Job: turn the spindle of a rotary table from a hardened worm, and pass the clamp's torque into the spindle. 300 a year, running in oil.

Datum: the spindle axis, and the bearing ring's face (z = 0) that the wheel presses on.

- Bearing ring: 80 mm inside, 92.8 mm outside, turning with the spindle. The outer ring around it stands still, its face also at z = 0, and the wheel must not touch it.
- Spindle: 54.97 mm, with sixteen M6 threads evenly on a 67.5 mm circle in its shoulder at z = −0.3.
- Worm: axis 75 mm away at z = 22; single start, right-hand, module 2, pitch diameter 29.73 mm, 20 degree flanks. The flank leads are 6.203 and 6.392 mm, so the thread thickens to the right, seen from the clamp discs with the worm on top. Ratio 60:1, play 0.02 mm.
- Clamp discs: hubs 80 mm outside, seated at z = 50.05 and held by twelve of the sixteen screws. The wheel must stay fixed before they are fitted.
- Housing bore: 108 mm up to z = 6, then 130 mm to z = 45.
- Torque: 150 N m at the teeth, 500 N m from the discs.
- No special gear cutters.

Bronze CuSn12 runs well against a hardened worm in oil. The blank is turned from centrifugally cast tube, which saves drilling out most of the 55 mm hole.

The rim is 126.5 mm across and 20 mm wide, and its throat curves round the worm. The 60 teeth are milled on five axes. Each flank is shaped to the lead of the worm flank it meets, so they touch along lines, and shifting the worm changes only the play. At 150 N m the teeth carry 150 / 0.060 = 2.5 kN.

The hub reaches from the bearing ring to the discs in one piece, so disc torque goes straight through it. Sixteen 6.6 mm holes match the spindle's threads. Four have counterbores 7 mm deep: their screws hold the wheel while it is clocked true, and their heads lie below the disc seat. The other twelve let the disc screws through.

CAD program (CadQuery, mm):

```python
"""Worm wheel. Here z = 0 is the plane of the worm's axis, so the bearing ring's face lies at z = -22; the clamp discs are toward +z."""

import math
import cadquery as cq

EDGE = 0.5


def polar(r, angles):
    return [(r * math.cos(math.radians(a)), r * math.sin(math.radians(a))) for a in angles]


BEARING_BACK = -22
WORM_MODULE = 2
WHEEL_TEETH = 60
WORM_CENTRES = 75
LEAD_ANGLE = 3.86
WHEEL_PITCH_D = WORM_MODULE * WHEEL_TEETH / math.cos(math.radians(LEAD_ANGLE))
WORM_PITCH_D = 2 * WORM_CENTRES - WHEEL_PITCH_D
WORM_LEAD = math.pi * WHEEL_PITCH_D / WHEEL_TEETH
DUAL_LEAD = 0.015
PRESSURE_ANGLE = 20
FLANK, THROAT = math.tan(math.radians(PRESSURE_ANGLE)), WORM_PITCH_D / 2 - WORM_MODULE
WORM_BACKLASH = 0.02
DISC = 0.5
SPACER = 0.6
PACK_FROM = 28
DISC_GAP = (SPACER - DISC) / 2
HUB_FACE = PACK_FROM + DISC_GAP
WHEEL_D = 126.5
CORNERS = range(45, 360, 90)
WHEEL_HOLES = polar(33.75, range(0, 360, 90))
ROTOR_HOLES = polar(33.75, [a + b for a in CORNERS for b in (-22.5, 0, 22.5)])


def wheel_flank(side, holder, z):
    """Points from root to tip of the flank that the worm rolls onto the tooth on +x, in the plane z. The worm's thread thickens toward +y (holder = 1) or -y (holder = -1)."""
    rise = WORM_LEAD * (1 - side * holder * DUAL_LEAD) / math.tau
    rolling = rise * WHEEL_TEETH
    deepest = math.sqrt((THROAT + 2.25 * WORM_MODULE) ** 2 - z ** 2)
    least = WORM_CENTRES - WHEEL_D / 2
    points = []
    for k in range(6):
        reach = deepest + (least - deepest) * k / 5
        r, x = math.hypot(reach, z), WORM_CENTRES - reach
        along = side * (WORM_LEAD / 4 - WORM_BACKLASH / 2 + (r - WORM_PITCH_D / 2) * FLANK) + rise * math.atan2(z, reach)
        y = (x - rolling) / (side * FLANK * reach / r - rise * z / r ** 2)
        a = (along - y) / rolling
        points.append(cq.Vector(x * math.cos(a) - y * math.sin(a), x * math.sin(a) + y * math.cos(a), z))
    return points


holder = -1

sections = []
for z in (-10.5, -7, -3.5, 0, 3.5, 7, 10.5):
    near = cq.Edge.makeSpline(wheel_flank(1, holder, z))
    far = cq.Edge.makeSpline(wheel_flank(-1, holder, z)[::-1]).moved(
        cq.Location((0, 0, 0), (0, 0, 1), 360 / WHEEL_TEETH)
    )
    start, end = far.positionAt(1), near.positionAt(0)
    bulge = (start - end).Length * 2 / 3
    root = cq.Edge.makeBezier(
        [start, start + far.tangentAt(1) * bulge, end - near.tangentAt(0) * bulge, end]
    )
    tip = cq.Edge.makeLine(near.positionAt(1), far.positionAt(0))
    sections.append(cq.Wire.assembleEdges([near, tip, far, root]))
gap = cq.Solid.makeLoft(sections)

wheel = (
    cq.Workplane("XY", origin=(0, 0, BEARING_BACK))
    .circle(92 / 2)
    .extrude(-10 - BEARING_BACK)
    .faces(">Z")
    .workplane()
    .circle(WHEEL_D / 2)
    .extrude(20)
    .faces(">Z")
    .workplane()
    .circle(82 / 2)
    .extrude(HUB_FACE - 10)
    .faces(">Z")
    .workplane()
    .hole(55)
    .faces("<Z or >Z")
    .edges()
    .chamfer(EDGE)
    .edges(cq.selectors.RadiusNthSelector(-1))
    .chamfer(EDGE)
)

throat = cq.Workplane("XZ").moveTo(WORM_CENTRES, 0).circle(THROAT).revolve(360, (0, 0), (0, 1))
wheel = (
    wheel.cut(throat)
    .faces(">Z")
    .workplane()
    .pushPoints(WHEEL_HOLES)
    .cboreHole(6.6, 10.5, 7)
    .faces(">Z")
    .workplane()
    .pushPoints(ROTOR_HOLES)
    .hole(6.6)
)

for first in (0, 1):
    gaps = (
        cq.Workplane("XY")
        .polarArray(0, first * 360 / WHEEL_TEETH, 360, WHEEL_TEETH // 2)
        .eachpoint(lambda loc: gap.moved(loc))
    )
    wheel = wheel.cut(gaps, clean=False)

result = wheel
```
